Behind each of a drone's two ventilation grilles, something must keep drizzle and coarse dust out while a small 5 V fan draws air through. From the midpoint between the grille's two screw holes, x to the right as seen from outside and y up, the grille has five slots 5 mm wide at x = -20, -10, 0, 10 and 20, reaching from y = -13.3 to 14.5, and two round posts of 4.8 mm stand on its flat back at (15, -11) and (15, 13). The frame behind leaves room between x = -25.6 and 25.6 and above y = -14.8; yearly need is 6,000.

Air has to pass and drops must not, so this is a water-repellent polyester mesh with 0.3 mm openings, 0.2 mm thick. It is cut on a steel-rule die and stuck to the grille's flat back by an adhesive edge.

The blank is 49 mm wide and runs from y = -14.6 to 18. That leaves a glued border of at least 2 mm beside the outer slots, 1.3 mm below them and 3.5 mm above. The lower border is the narrowest, because the frame's ledge begins 0.2 mm further down. The sides stay 1.1 mm clear of the frame.

Two 5 mm holes pass the posts with 0.1 mm all round, which also places the mesh. Corners are rounded to 1 mm so that they don't lift.

The model, in FreeCAD:

```python
"""Grille mesh; the face at z = 0.2 carries the adhesive and lies on the grille's back."""

import FreeCAD as App
import Part
from FreeCAD import Vector

MESH, MESH_T, MESH_HOLE_D = (-24.5, 24.5, -14.6, 18), 0.2, 5  # water-repellent mesh with 0.3 mm openings behind each grille
FAN_AT, FAN_SCREWS = Vector(3, 1, 0), [(12, -12), (12, 12)]  # 30 mm fan, holes 24 apart

MESH_POSTS = [FAN_AT + Vector(x, y, 0) for x, y in FAN_SCREWS]

x0, x1, y0, y1 = MESH
mesh = Part.makeBox(x1 - x0, y1 - y0, MESH_T, Vector(x0, y0, 0))
mesh = mesh.makeFillet(1, [e for e in mesh.Edges if e.BoundBox.ZLength > MESH_T / 2])
mesh = mesh.cut([Part.makeCylinder(MESH_HOLE_D / 2, MESH_T, post) for post in MESH_POSTS])

result = mesh
Part.show(result)
```
